A support vest carries a removable metal frame flat against the left side of the wearer's back, and this piece covers the frame and holds it there. Measured from a line of two guide screws 41 mm apart, the frame is 54 mm wide from above that line to 26 mm below it, 44 mm wide at 60 mm below, and 26 mm wide at its round foot, 332 mm below. On the way down it leans 5 degrees toward the spine, and it bends by 10 degrees at 87 mm below. A padded strip 8 mm wide and as thick as the frame runs along its edges on the vest, up to 31 mm below the screw line. The strap guide has 6 mm bosses round its screws that must stand on the metal, and a 25 mm strap dives through the guide between 6 and 18 mm above the line, then through the frame's slot, which runs from 2 to 23 mm above it. A lip of the guide, 26 mm wide and 18 to 20.5 mm above the line, reaches through that slot too. When the arm is loaded, the foot pulls away from the back with up to 85 N. The piece meets sweat, rain and dust; 1,000 are needed a year.

The piece has to hold a long plate close to the back, yet let it slide out for repair. A single layer of 1 mm coated fabric does that. It is cut on a steel-rule die, which gives the outline and all openings in one stroke.

The outline follows the frame with 8 mm to spare on each side, so its margin lies on the padded strip and is sewn there. The 85 N at the foot therefore goes into a seam that runs round the whole foot, not into one tack.

Above the padded strip the piece narrows to a 54 mm flap, as wide as the frame, which ends 32 mm above the screw line. The guide's bosses pass through this flap, so the pocket's mouth can't ride down. Two 6.5 mm holes let the 6 mm bosses through to the metal, and the screws don't squeeze cloth. An opening 28 mm wide, from 6 to 23 mm above the line, passes the strap and the guide's lip.

The part in FreeCAD (millimetres):

```python
"""Left frame sleeve, bent as it is worn. The origin is level with the end of the frame's foot, 332 mm down the frame from the middle between the guide screws;
x runs up the back, y to the wearer's left and z away from the back, with the frame's side of the cloth at z = 0 there."""

import math
import FreeCAD as App
import Part
from FreeCAD import Vector

FRAME_T = 6
FRAME_BEND_R = 6 * FRAME_T
STAY_UPPER, STAY_LOWER, STAY_BEND = 130, 245, 10
FRAME_W, STAY_W, FOOT_W, STAY_SKEW = 54, 44, 26, 5
GUIDE_DOWN = 43
GUIDE_ENDS = (-26, 32)
GUIDE_SCREWS = 41
GUIDE_SLOT_W = 28
GUIDE_SLOT = (6, 18)
FRAME_SLOT = (2, 23)
FLAP_HOLE_D = 6.5
FACE = 1
VEST_LEAVES = 62
WELT_W = 8


def corners(points):
    """For each (x, y) or (x, y, radius) of a closed outline: where its rounding starts, its middle and where it ends."""
    flat, out = [Vector(p[0], p[1], 0) for p in points], []
    for k, point in enumerate(points):
        here = flat[k]
        back = (flat[k - 1] - here).normalize()
        on = (flat[(k + 1) % len(flat)] - here).normalize()
        radius, half = point[2] if len(point) > 2 else 0, back.getAngle(on) / 2
        if radius:
            reach = radius / math.tan(half)
            middle = here + (back + on).normalize() * (radius * (1 / math.sin(half) - 1))
            out.append((here + back * reach, middle, here + on * reach))
        else:
            out.append((here, None, here))
    return out


def outline(points):
    """The face inside a polygon with rounded corners."""
    turns, edges = corners(points), []
    for (start, middle, end), (following, _, _) in zip(turns, turns[1:] + turns[:1]):
        if middle is not None:
            edges.append(Part.Arc(start, middle, end).toShape())
        if (following - end).Length > 1e-6:
            edges.append(Part.LineSegment(end, following).toShape())
    return Part.Face(Part.Wire(edges))


# The bend at the stay's knee, with the cloth on the outside of the frame
angle = math.radians(STAY_BEND)
bend_r = FRAME_BEND_R + FRAME_T
bend_reach = FRAME_BEND_R * math.tan(angle / 2)
bend_start = STAY_LOWER - bend_reach
bend_width = angle * (bend_r + FACE / 2)  # in the flat pattern

STAY_FOOT = STAY_UPPER + STAY_LOWER
STAY_WIDEST = STAY_UPPER - 27


def stay_y(down, out):
    """Across the stay: so far out from its skewed middle line."""
    return out - (down - GUIDE_DOWN) * math.tan(math.radians(STAY_SKEW))


def flank_y(side, x):
    """Where the stay's long edge lies, x along the flat pattern."""
    x0, y0 = -WELT_W, stay_y(STAY_FOOT + WELT_W, side * (FOOT_W / 2 + WELT_W))
    x1 = bend_start + bend_width - bend_reach + STAY_UPPER - STAY_WIDEST
    y1 = stay_y(STAY_WIDEST, side * (STAY_W / 2 + WELT_W))
    return y0 + (y1 - y0) * (x - x0) / (x1 - x0)


# Flat below the knee
lower = outline([
    (bend_start, flank_y(1, bend_start)),
    (-WELT_W, flank_y(1, -WELT_W), 10 + WELT_W),
    (-WELT_W, flank_y(-1, -WELT_W), 10 + WELT_W),
    (bend_start, flank_y(-1, bend_start)),
]).extrude(Vector(0, 0, FACE))

# Flat above the knee, with x measured from the knee's corner
guide_x = STAY_UPPER - GUIDE_DOWN
half = FRAME_W / 2
bend_end = bend_start + bend_width


def upper_flank(side):
    return [
        (bend_reach, flank_y(side, bend_end)),
        (STAY_UPPER - STAY_WIDEST, stay_y(STAY_WIDEST, side * (STAY_W / 2 + WELT_W))),
        (STAY_UPPER - (VEST_LEAVES + 12), side * (half + WELT_W)),
        (guide_x + GUIDE_ENDS[0], side * half),
        (guide_x + GUIDE_ENDS[1], side * half, 4),
    ]


upper_place = (App.Placement(Vector(STAY_LOWER, 0, -FRAME_T), App.Rotation(Vector(0, 1, 0), STAY_BEND))
               * App.Placement(Vector(0, 0, FRAME_T), App.Rotation()))
upper = outline(upper_flank(-1) + upper_flank(1)[::-1]).extrude(Vector(0, 0, FACE))
upper = upper.transformed(upper_place.toMatrix())

# The bend itself, its long edges running on from the flats
count, sections = 4, []
for k in range(count + 1):
    x, a = bend_start + bend_width * k / count, angle * k / count
    sections.append([
        Vector(bend_start + (bend_r + z) * math.sin(a), flank_y(side, x), (bend_r + z) * math.cos(a) - bend_r)
        for side, z in ((-1, 0), (1, 0), (1, FACE), (-1, FACE))
    ])
rails = []
for points in zip(*sections):
    curve = Part.BSplineCurve()
    curve.interpolate(list(points))
    rails.append(curve.toShape())
skin = [Part.makeRuledSurface(a, b) for a, b in zip(rails, rails[1:] + rails[:1])]

# The flats join the bend without their end faces there
joints = [(s[0] + s[2]) * 0.5 for s in (sections[0], sections[-1])]
skin += [f for f in lower.Faces + upper.Faces
         if all((f.CenterOfMass - joint).Length > 1e-3 for joint in joints)]
sleeve = Part.Solid(Part.Shell(skin))

# Guide slot and screw holes
x0, x1, y = guide_x + GUIDE_SLOT[0], guide_x + FRAME_SLOT[1], GUIDE_SLOT_W / 2
slot = outline([(x0, -y, 2), (x1, -y, 2), (x1, y, 2), (x0, y, 2)]).extrude(Vector(0, 0, FACE + 2))
slot.translate(Vector(0, 0, -1))
holes = [slot] + [Part.makeCylinder(FLAP_HOLE_D / 2, FACE + 2, Vector(guide_x, side * GUIDE_SCREWS / 2, -1))
                  for side in (-1, 1)]
for hole in holes:
    sleeve = sleeve.cut(hole.transformed(upper_place.toMatrix()))

result = sleeve
Part.show(result)
```
